- The fixed axle on which a robot's drive-wheel arm swings, 4.8° each way.
- Datum: the outer face of the steel lug that holds it. The lug is 9.53 mm thick, with a reamed 20 mm hole, and is open behind.
- On the outer side runs an oil-soaked bronze bush, 20 bore and 25 long, pressed into the arm. It needs 0.4 mm of end play on each side.
- A 30 mm washer, 3 thick with a 6.4 hole, keeps the arm on. Its M6 x 12 screw goes into the pin's end.
- Worst load: 590 N across the bush, and 51 N m of bending at the lug's face.
- The chassis is powder-coated with the pin in place.
- Two per robot, 80 a year.

Bending at the lug's face is the case to check. A 20 mm shank has a section modulus of 785 mm³, so 51 N m gives 65 MPa, which plain S235 carries. That steel also welds to the lug without preheating.

The pin is turned from bar to 19.96 mm, for both the lug's hole and the bush. It stands out 25.8 mm: the bush's 25 and 0.4 at each end. The washer then clamps on the pin and not on the bush, so the arm stays free.

A head of 24 x 6 mm bears on the lug's back and gives the weld an edge well away from the running surface. The M6 thread is 12 mm deep, and the screw uses 9 of it. The journal is masked during coating.

CAD program (build123d, mm):

```python
"""Pivot pin. It stands out of the lug's face, z = 0, and is welded round its head."""

from build123d import *

HEAVY = 9.53
PITCH = {2.5: 0.45, 3: 0.5, 4: 0.7, 5: 0.8, 6: 1, 8: 1.25, 10: 1.5, 12: 1.75, 16: 2}  # ISO 261, coarse
EDGE = 0.5  # lead-in chamfer of turned pieces
SLIP = 0.04
PIVOT_D = 20
PIVOT_BUSH = 25
PIVOT_PLAY = 0.4
Z = Vector(0, 0, 1)
DOWN = (Align.CENTER, Align.CENTER, Align.MAX)


def spot(at, normal=Z):
    """The place of a hole or screw: on a face, looking out of it."""
    return Plane(Vector(at), z_dir=Vector(normal)).location


def under(spots, depth):
    return [s * Pos(0, 0, -depth) for s in spots]


def drill(spots, d, depth, above=0.5):
    with Locations(*under(spots, -above)):
        Cylinder(d / 2, depth + above, align=DOWN, mode=Mode.SUBTRACT)


def blind_tap(spots, size, depth):
    """A blind thread, over a core hole that leaves room for the tap."""
    drill(spots, size, depth)
    drill(spots, round(size - PITCH[size], 1), depth + 2 * PITCH[size])


def outline(corners, radius=0):
    """A flat shape through corners (u, v) or (u, v, radius)."""
    with BuildSketch() as shape:
        with BuildLine():
            Polyline(*[c[:2] for c in corners], close=True)
        make_face()
        for c in corners:
            if r := (c[2] if len(c) > 2 else radius):
                fillet(shape.vertices().sort_by_distance((c[0], c[1], 0))[0], r)
    return shape.sketch


def turned(profile, edge=EDGE, mode=Mode.ADD, at=Plane.XY):
    """Revolves corners (diameter, z) or (diameter, z, radius), listed up the outside and down the bore; square outer edges get a lead-in."""
    points, corners = [Vector(c[0] / 2, c[1]) for c in profile], []
    for k, (c, p) in enumerate(zip(profile, points)):
        a, b = p - points[k - 1], points[(k + 1) % len(points)] - p
        size = min(edge, 0.4 * a.length, 0.4 * b.length)
        if len(c) == 2 and size and p.X > 0 and a.normalized().cross(b.normalized()).Z > 0.99:
            corners += [tuple(p - a.normalized() * size)[:2], tuple(p + b.normalized() * size)[:2]]
        else:
            corners.append((p.X, p.Y, *c[2:]))
    revolve(Plane(at.origin, x_dir=at.x_dir, z_dir=-at.y_dir) * outline(corners), Axis(at.origin, at.z_dir), mode=mode)


PIVOT_L = PIVOT_BUSH + 2 * PIVOT_PLAY

shank, head = PIVOT_D - SLIP, PIVOT_D + 4
with BuildPart() as pin:
    turned([(0, -HEAVY - 6), (head, -HEAVY - 6), (head, -HEAVY), (shank, -HEAVY), (shank, PIVOT_L), (0, PIVOT_L)])
    blind_tap([spot((0, 0, PIVOT_L))], 6, 12)

result = pin.part
```
